- Sits between a split clamping foot and the post that carries a welding torch's slides. No welding current may pass from post to foot.
- Datum: top face of the foot, on the post's axis.
- Foot: bore 24 mm, 18 mm deep, standing on an earthed deck. It closes round the part with one pinch screw.
- Post: shank 15.97 mm in diameter and 17 mm long, under a flat shoulder 50 mm wide.
- The post must turn for setting and then hold still.
- Tilting load about 3 N·m from torch and slides.
- Welding voltage up to about 100 V; warm, dusty surroundings with spatter.
- 500 a year.

It must insulate and still pass on a clamp's squeeze for years. A soft thermoplastic would creep under the pinch screw; phenolic laminate stays hard and bears warmth. The tilting load presses it with about 6 × 3,000 / (16 × 17²) = 4 MPa, which is little for it.

The bush is turned with a 16 mm bore and a 24 mm outside, so 4 mm of wall separates post and foot. A slit 1.6 mm wide down one side lets it close on the post when the foot is pinched.

The post's shoulder would rest on the foot's top, so the bush has a flange there, 26 mm across and 1.5 mm thick, that carries the shoulder. The shank then ends 15.5 mm below the datum, while the bush goes on to 17.5 mm. Metal dust has 2 mm of bush to bridge at the lower end. Where the shoulder overhangs the flange, only 1.5 mm of air is left, to be kept clear of spatter.

The part in CadQuery (millimetres):

```python
"""Insulator."""

import cadquery as cq

LEAD_IN = 0.5
FOOT_H = 18
POST_D, INSULATOR_D, INSULATOR_FLANGE = 16, 24, (26, 1.5)


def make_insulator():
    """Slit bush that keeps the welding current out of the carriage."""
    b, r, (flange, t) = POST_D / 2, (INSULATOR_D - 0.03) / 2, INSULATOR_FLANGE
    bush = (
        cq.Workplane("XZ")
        .polyline([
            (b, 0.5 - FOOT_H),
            (r - LEAD_IN, 0.5 - FOOT_H),
            (r, 1 - FOOT_H),
            (r, 0),
            (flange / 2, 0),
            (flange / 2, t),
            (b + LEAD_IN, t),
            (b, t - LEAD_IN),
        ])
        .close()
        .revolve(360, (0, 0, 0), (0, 1, 0))
    )
    slit = (
        cq.Workplane("XY", origin=(0, 0, -FOOT_H))
        .box(flange, 1.6, FOOT_H + t, centered=(False, True, False))
    )
    return bush.cut(slit)


result = make_insulator()
```
